- Drives 1.2 mm steel welding wire, pinched between this roll and a ball bearing above it.
- Datum: the roll's axis, and z = 0 in the plane of the wire. The bearing's rim runs 20 mm above the axis.
- Bearing: 30 diameter, 9 wide, centred on z = 0, pressing with 200 N.
- Pinion: module 1, 28 teeth, 36 mm from the axis, with teeth from z 11.5 to 21.5. It runs at 275 rpm with 1.6 N m.
- Axle: fixed shoulder screw of 10 mm, between a wall at z 22 and its head at z −8.
- A sintered bush 10 × 14 × 25 is pressed into the roll.
- Wire speed at least 18 m/min.
- Abrasive wire and copper dust.
- 600 a year.

The pinion's place fixes the gear. At 36 mm between centres it has 2 × 36 − 28 = 44 teeth, and the roll turns at 175 rpm. The wire's centre runs at 19.7 mm radius, which gives 21.7 m/min.

The wire lies in a 30° vee, 1.4 wide and 1.1 deep. It rests on the flanks, 0.2 clear of the floor, and stands 0.3 proud so that the bearing presses wire and not roll.

Roll and gear are one piece, so no key or joint carries the torque. The 46 mm teeth rise 3 mm above the bearing's lowest point, so they stand behind it, from z 12 to 21. The ends leave 0.2 mm of play on the axle.

Wire wears a soft groove. I therefore turn and hob the roll in 16MnCr5, carburise it, then grind bore and groove.

The part in CadQuery (millimetres):

```python
"""Feed roll."""

import math
import cadquery as cq


def polar(r, degrees):
    return (r * math.cos(math.radians(degrees)), r * math.sin(math.radians(degrees)))


def turned(corners):
    """A half section of (diameter, z); a corner written (diameter, z, size) is chamfered."""
    section = []
    for k, (d, z, *size) in enumerate(corners):
        ways = [cq.Vector((p[0] - d) / 2, p[1] - z, 0).normalized() for p in (corners[k - 1], corners[(k + 1) % len(corners)])]
        section += [(round(d + 2 * w.x * size[0], 3), round(z + w.y * size[0], 3)) for w in ways] if size else [(d, z)]
    return section


BACKLASH = 0.06

FEED_WALL = 22
FEED_WHEEL = (1, 44)  # module, teeth
FEED_TEETH = (12, 21)
ROLL_D = 40
ROLL_BUSH = (10, 14, 25)
ROLL_AXLE = (10, 30, 8, 13)
ROLL_ENDS = (FEED_WALL - ROLL_AXLE[1] + 0.1, FEED_WALL - 0.1)
WIRE_GROOVE = [(ROLL_D, -0.7), (ROLL_D - 2.2, -0.41), (ROLL_D - 2.2, 0.41), (ROLL_D, 0.7)]  # a vee of 30 degrees, which grips 1.2 wire by its flanks
TIP_D = FEED_WHEEL[0] * (FEED_WHEEL[1] + 2)
FEED_ROLL = turned([
    (ROLL_BUSH[1], ROLL_ENDS[0], 0.5), (20, ROLL_ENDS[0]), (20, -6), (ROLL_D, -6, 0.5),
    *WIRE_GROOVE,
    (ROLL_D, FEED_TEETH[0]), *((TIP_D, z, 0.4) for z in FEED_TEETH),
    (20, FEED_TEETH[1]), (20, ROLL_ENDS[1]), (ROLL_BUSH[1], ROLL_ENDS[1], 0.5),
])


def spun(section):
    """Revolves a half section about z. Its corners are (diameter, z)."""
    return (
        cq.Workplane("XZ")
        .polyline([(d / 2, z) for d, z in section])
        .close()
        .revolve(360, (0, 0, 0), (0, 1, 0))
    )


def tooth_gaps(m, count, z0, z1):
    """The gaps between 20 degree involute teeth; a gap stands on +x."""
    pressure = math.radians(20)
    pitch_r = m * count / 2
    root_r = pitch_r - 1.25 * m
    base_r = pitch_r * math.cos(pressure)

    def flank(r, hand):
        roll = math.acos(min(1, base_r / r))
        half = (math.pi * m / 2 - BACKLASH) / (2 * pitch_r) + math.tan(pressure) - pressure - math.tan(roll) + roll  # the hob cuts each gear's own backlash
        return polar(r, hand * (180 / count - math.degrees(half)))

    low, mid, high = max(base_r, pitch_r - 0.9 * m), pitch_r + 0.1 * m, pitch_r + 1.1 * m
    gap = (
        cq.Workplane("XY", origin=(0, 0, z0))
        .moveTo(*flank(low, -1))
        .threePointArc(flank(mid, -1), flank(high, -1))
        .lineTo(*flank(high, 1))
        .threePointArc(flank(mid, 1), flank(low, 1))
        .lineTo(*flank(root_r, 1))
        .lineTo(*flank(root_r, -1))
        .close()
        .extrude(z1 - z0)
        .val()
    )
    return cq.Workplane("XY").polarArray(0, 0, 360, count).eachpoint(lambda loc: gap.moved(loc))


result = spun(FEED_ROLL).cut(tooth_gaps(*FEED_WHEEL, *FEED_TEETH))
```
